We need one round platform level that serves as both middle and top deck of a small indoor robot, 600 a year. Coordinates are from its centre, front at −y. Support frames meet it at bearings −90, 30 and 150° from below and −30, 90 and 210° from above, each with two M4 screws 50 apart, on a line 136 from the centre and square to the bearing. As top deck it uses only the second set.

A controller stands on M3 spacers at (40, 10.5), (40, −55.5), (−29.5, 9.5) and (−38.5, −47.5). Customers' computers need M3 pairs 73.7 and 80 apart, the pairs 85.7 from each other. An M16 button and an M16 socket with a flat 7.1 from its axis sit at x = ∓55, y = −123. Six leads with plugs rise near (0, 54), three leads near (0, −100).

The load is 15 kg; as middle deck, 50 N arrives at each upper frame. Stay within 340 across and 0.5 kg. Hands and cables touch the edges.

The mass limit decides the material: a 305 mm disc of 2 mm aluminium weighs just under 0.4 kg, in steel 1.1 kg. The hard case is the middle level, where each upper frame stands between two lower ones. Taking a 60 mm strip of rim, 25 N a screw, 93 mm from the nearest lower screw, gives 25 × 93 / (51 × 2² / 6) = 68 MPa. 5052-H32 yields near 190, so braking loads are covered too.

The disc is laser cut, so the many holes cost little. Screw pairs sit at all six bearings, which lets one part serve both levels. The top deck may lie either way up; the middle deck may not, since turning it over mirrors the controller's holes. The computer holes are 3.6 mm, with both pairs centred, so a board fits either face. A 63 × 18 slot passes the six leads with their plugs, and a 20 mm hole the front three. The socket's hole has a flat against turning. Rim and large openings are broken 0.3 mm on both faces, then powder coated.

The model, in CadQuery:

```python
"""Deck. The middle deck; turned over, the top deck."""

import cadquery as cq
from math import cos, radians, sin, sqrt

DECK_D = 305
DECK_T = 2
DECK_BREAK = 0.3  # on both faces, round the rim and every opening that a hand or cable meets
WHEEL_BEARINGS = {"right": -30, "rear": 90, "left": 210}
SONAR_BEARINGS = (-90, 30, 150)
DECK_SCREW_R, SPARE_HOLE_R, DECK_SCREW_PITCH = 136, 123, 50
M3_CLEAR = 3.4
M4_CLEAR = 4.5
CABLE_HOLE_D, CABLE_HOLE_R = 20, 100
SLOT_L, SLOT_W, SLOT_Y = 63, 18, 54
PANEL_THREAD, PANEL_FLAT, PANEL_PLAY, PANEL_X, PANEL_Y = 16, 7.1, 0.2, 55, -123  # M16 x 1 button and GX16 socket
PC104_Y, PC104_PAIRS, PC104_HOLE = -19.3, {52: 73.7, -33.7: 80}, 3.6  # PC/104 pattern; both pairs are centred, so that a board fits either face of a deck
CONTROLLER_HOLES = [(40, 10.5), (40, -55.5), (-29.5, 9.5), (-38.5, -47.5)]
SPARE_BOARD_HOLE = (21, -34.5)
PANEL_HOLE_D = PANEL_THREAD + 2 * PANEL_PLAY


def row(count, pitch):
    return [(k - (count - 1) / 2) * pitch for k in range(count)]


def polar(radius, angle, across=0):
    a = radians(angle)
    return radius * cos(a) - across * sin(a), radius * sin(a) + across * cos(a)


def pairs(radii, bearings, pitch):
    return [polar(r, a, s) for a in bearings for r in radii for s in row(2, pitch)]


ALL_BEARINGS = (*WHEEL_BEARINGS.values(), *SONAR_BEARINGS)

# the flat that keeps the socket from turning
flat_x = PANEL_X + PANEL_FLAT + PANEL_PLAY
flat_half = sqrt((PANEL_HOLE_D / 2) ** 2 - (PANEL_FLAT + PANEL_PLAY) ** 2)

# The rim and all the openings but the screw holes, with their edges broken
deck = (
    cq.Workplane("XY")
    .circle(DECK_D / 2)
    .extrude(DECK_T)
    .faces(">Z")
    .workplane(origin=(0, 0, 0))
    .pushPoints([polar(CABLE_HOLE_R, a) for a in SONAR_BEARINGS])
    .hole(CABLE_HOLE_D)
    .pushPoints([(0, SLOT_Y)])
    .slot2D(SLOT_L, SLOT_W)
    .cutThruAll()
    .pushPoints([(-PANEL_X, PANEL_Y)])
    .hole(PANEL_HOLE_D)
    .moveTo(flat_x, PANEL_Y - flat_half)
    .lineTo(flat_x, PANEL_Y + flat_half)
    .threePointArc((PANEL_X - PANEL_HOLE_D / 2, PANEL_Y), (flat_x, PANEL_Y - flat_half))
    .close()
    .cutThruAll()
    .faces("|Z")
    .edges()
    .chamfer(DECK_BREAK)
)

# Screw holes
deck = (
    deck.faces(">Z")
    .workplane(origin=(0, 0, 0))
    .pushPoints(pairs((DECK_SCREW_R, SPARE_HOLE_R), ALL_BEARINGS, DECK_SCREW_PITCH))
    .hole(M4_CLEAR)
    .pushPoints([(x, PC104_Y + y) for x, pitch in PC104_PAIRS.items() for y in row(2, pitch)])
    .hole(PC104_HOLE)
    .pushPoints([*CONTROLLER_HOLES, SPARE_BOARD_HOLE])
    .hole(M3_CLEAR)
)

result = deck
```
